The electronics of an outdoor robot lie under a folded lid on its chassis plate. This wall closes the lid's end and carries a removable door; the same piece serves both ends. Origin: middle of its foot, on the plate.

- Plate: M4 screws come up at x ±12, in the middle of the wall's thickness. The foot stands on a bead of sealant.
- Lid: outside corners at x ±130 up to 40 high, then sloping to ±88 at 106. It is 2 mm thick, on sponge tape squeezed to 2 mm. Its M4 screws come down at x ±60.
- Door: held by M5 thumb screws at x ±77, 51 high, against a flat sponge gasket. Two tabs in slots of the plate hold its lower edge.
- The door's fittings reach through the wall between x 29 and 119 on either side, from 9 to 39 high.
- Rain and dust must stay out.
- 160 a year.

Lid thickness and squeezed tape take 4 mm off the lid's outline. That leaves a wall 252 mm wide and 102 high, with sloping shoulders. Its upper corners get a radius of only 1 mm, which the tape can follow.

The screws from plate and lid enter the wall's edges, and this sets the thickness: 8 mm leaves 2 mm of metal on each side of an M4 thread. A folded sheet would need flanges just where the tape has to seal. So the wall is laser-cut from 6061, drilled and tapped in a jig, and powder coated.

Two windows, from x 24 to 120 and from 6 to 44 high, let the door's fittings through at either end. Their corners have a radius of 8 mm. Between them stands a post 48 mm wide, which gives the foot screws depth for 12 mm of thread; the 6 mm rail under the windows could not. The thumb screws get M5 threads right through, above the windows.

CAD program (FreeCAD, mm):

```python
"""Bay end. y is up and counts from the ground, so that the foot's middle, the brief's origin, is at (0, 322, 4); z runs outward, from the inner face to the door's."""

import FreeCAD as App
import Part
from FreeCAD import Vector

STEER_Z = 284
HOUSING_FLANGE_Z = (20, 30)
CHASSIS_T = 8
CHASSIS_Z = STEER_Z + HOUSING_FLANGE_Z[1]
DECK_Z = CHASSIS_Z + CHASSIS_T
SHEET = 2
END_T = 8
BAY = [(130, DECK_Z), (130, 362), (88, 428)]  # x, y
TAPE_GAP = 2
TAPE_BEND = 1
BAY_WINDOW, BAY_END_SCREW_X, BAY_ROOF_SCREW_X = ((24, 120), (328, 366)), 12, 60
LATCH = (77, 373)
DOWN = Vector(0, 0, -1)
FORWARD = Vector(0, 1, 0)
BACKWARD = Vector(0, -1, 0)
PITCH = {3: 0.5, 4: 0.7, 5: 0.8, 6: 1, 8: 1.25}


def both_sides(half):
    return [*half, *((-u, v) for u, v in reversed(half))]


def inset(points, by):
    """An open line of corners, moved to its left."""
    points = [Vector(u, v, 0) for u, v in points]
    ways = [(b - a).normalize() for a, b in zip(points, points[1:])]
    lefts = [Vector(-w.y, w.x, 0) for w in (ways[0], *ways, ways[-1])]
    return [p + (a + b) * (by / (1 + a.dot(b))) for p, a, b in zip(points, lefts, lefts[1:])]


def tapped(at, along, m, length, through=False):
    """A tapped hole; a blind one is drilled three pitches deeper than its thread. Threads are plain, at their major diameter."""
    thread = length + 2.5 * PITCH[m] if through else length
    d = round(m - PITCH[m], 1)
    depth = round(thread + (2 if through else 3) * PITCH[m], 1)
    mouth = Part.makeCylinder(m / 2, round(thread, 1), at, along)
    core = Part.makeCylinder(d / 2, depth, at, along)
    tip = Part.makeCone(d / 2, 0, 0.3 * d, at + along * depth, along)
    return mouth.fuse([core, tip])


def upright_edges(shape):
    return [e for e in shape.Edges if e.BoundBox.ZLength > END_T / 2]


BAY_INSIDE = inset(both_sides(BAY), SHEET + TAPE_GAP)
BAY_END_HOLES = []
for side in (-1, 1):
    BAY_END_HOLES += [
        tapped(Vector(side * BAY_END_SCREW_X, DECK_Z, END_T / 2), FORWARD, 4, 12),
        tapped(Vector(side * BAY_ROOF_SCREW_X, BAY_INSIDE[2].y, END_T / 2), BACKWARD, 4, 10),
        tapped(Vector(side * LATCH[0], LATCH[1], END_T), DOWN, 5, END_T, True),
    ]


def bay_windows():
    (x0, x1), (z0, z1) = BAY_WINDOW
    windows = []
    for x in (-x1, x0):
        box = Part.makeBox(x1 - x0, z1 - z0, END_T + 2, Vector(x, z0, -1))
        windows.append(box.makeFillet(8, upright_edges(box)))
    return windows


end = Part.Face(Part.makePolygon([*BAY_INSIDE, BAY_INSIDE[0]])).extrude(Vector(0, 0, END_T))
end = end.makeFillet(TAPE_BEND, [e for e in upright_edges(end) if e.CenterOfMass.y > DECK_Z + 1])
end = end.cut(bay_windows())
end = end.cut(BAY_END_HOLES).removeSplitter()

result = end
Part.show(result)
```
